- Ground member along one side of a cargo drone's landing frame; 100 a year.
- Datum: its middle. Two 28 mm legs of 6061 aluminium stand on it at 420 mm to each side, and a 22 mm strut at the middle. All three are notched for a round member of 30 mm.
- Bought rubber feet close both ends. They grip 40 mm of a 30 mm round and are 40 mm outside, so they alone touch flat ground.
- Standing with batteries, each foot carries 600 N; a rough landing doubles that.
- Wet grass, gravel, mud.

The legs and feet are made for a 30 mm round, so a straight tube does the job with two saw cuts and no machining. I use 6061-T6, which welds to the legs.

Length comes from the ends. A leg's flank is at 434 mm, the weld needs some room, and the foot grips 40 mm. At 980 mm overall the feet start at 450 mm, which leaves 16 mm for the bead.

The wall is 2 mm. If a rough landing catches the very end, 1,200 N acts 70 mm from the leg and gives 84 N m, or 73 MPa. Welded 6061 yields at about 115 MPa, so the tube holds beside the weld. It needs no vent hole, since both ends are open while it is welded and the rubber feet close them afterwards.

The part in build123d (millimetres):

```python
"""Skid."""

from build123d import *

CAGE_WALL = 2
SKID_D = 30
SKID_L = 980
NOTCH_PLAY = 0.125
VENT_D = 3
BELOW = (Align.CENTER, Align.CENTER, Align.MAX)


def drilled(d, depth):
    """A hole down from each current location."""
    Cylinder(d / 2, depth, align=BELOW, mode=Mode.SUBTRACT)


d = SKID_D
wall = CAGE_WALL
length = SKID_L
notches = ()
vent = False

with BuildPart() as tube:
    with BuildSketch(Plane.YZ):
        Circle(d / 2)
        Circle(d / 2 - wall, mode=Mode.SUBTRACT)
    extrude(amount=length / 2, both=True)
    for end, mate, lean in notches:
        with Locations(Pos(end * length / 2, 0) * Rot(0, -end * lean, 0)):
            Cylinder(mate / 2 + NOTCH_PLAY, 3 * d, mode=Mode.SUBTRACT)
    if vent:
        with Locations(Pos(0, 0, -d / 2) * Rot(180, 0, 0)):
            drilled(VENT_D, 2 * wall)

result = tube.part
```
